We need a stiffener for two panels of a vacuum chamber, one piece to suit both. Each panel is 6 mm stainless 304 under 0.1 MPa. Two 50 mm wide ribs, 530 mm apart on centres, already support it. Your part runs midway between them, parallel to them, and halves the bay.

One goes under the floor, where the bench is 50 mm below the panel. The other goes inside the roof, where the flat between the window plate and the rear bend is 620 mm long; it should cost the user no more than 50 mm of headroom. The roof one sits in the chamber's clean gas and is wiped with ethanol. It must be permanently joined to the panel.

Quantity: 300 a year.

Without this part the clear bay is 480 mm, and a clamped strip of the panel would see 0.1 x 480² / (2 x 6²) = 320 MPa, well past the 210 at which 304 yields. With a 12 mm web in the middle the clear bay is 234 mm and the stress 76 MPa, if the web stands firm. It gives a little, and each millimetre that it sags more than the ribs adds 3 x 200 000 x 6 / 234² = 66 MPa. Under full vacuum the panels dish 2 mm. If all of that were the web's sag beyond the ribs, the stress would be 76 + 2 x 66 = 208 MPa, only just under 210. But the ribs sag too, and the panels reach about 150 MPa.

A plate on edge is stiff for its weight, and needs only a laser cut. I use 304, 12 mm thick, so that it welds to the panel and stands the ethanol. It is 610 mm long, which leaves 5 mm at each end of the roof's flat. The depth is 40 mm, 10 clear of the bench.

Bending fades toward the ends, so the depth tapers over the last 200 mm to 10. The corners of the free edge are rounded to 8 mm, as hands reach past the one in the roof.

The part in CadQuery (millimetres):

```python
"""Panel web."""

import cadquery as cq

WEB_L, WEB_T, WEB_D, WEB_END, WEB_TAPER = 610, 12, 40, 10, 200  # halve the middle bays of floor and roof


def stiffener(thickness, *edge):
    """A plate on edge; the points give half of its free edge, from the end to the middle."""
    right = [(edge[0][0], 0), *edge]
    left = [(-x, y) for x, y in reversed(right)]
    return (
        cq.Workplane("XY")
        .polyline(right + left)
        .close()
        .extrude(thickness)
        .edges("|Z")
        .edges("not <Y")
        .fillet(8)
    )


result = stiffener(WEB_T, (WEB_L / 2, WEB_END), (WEB_L / 2 - WEB_TAPER, WEB_D))
```
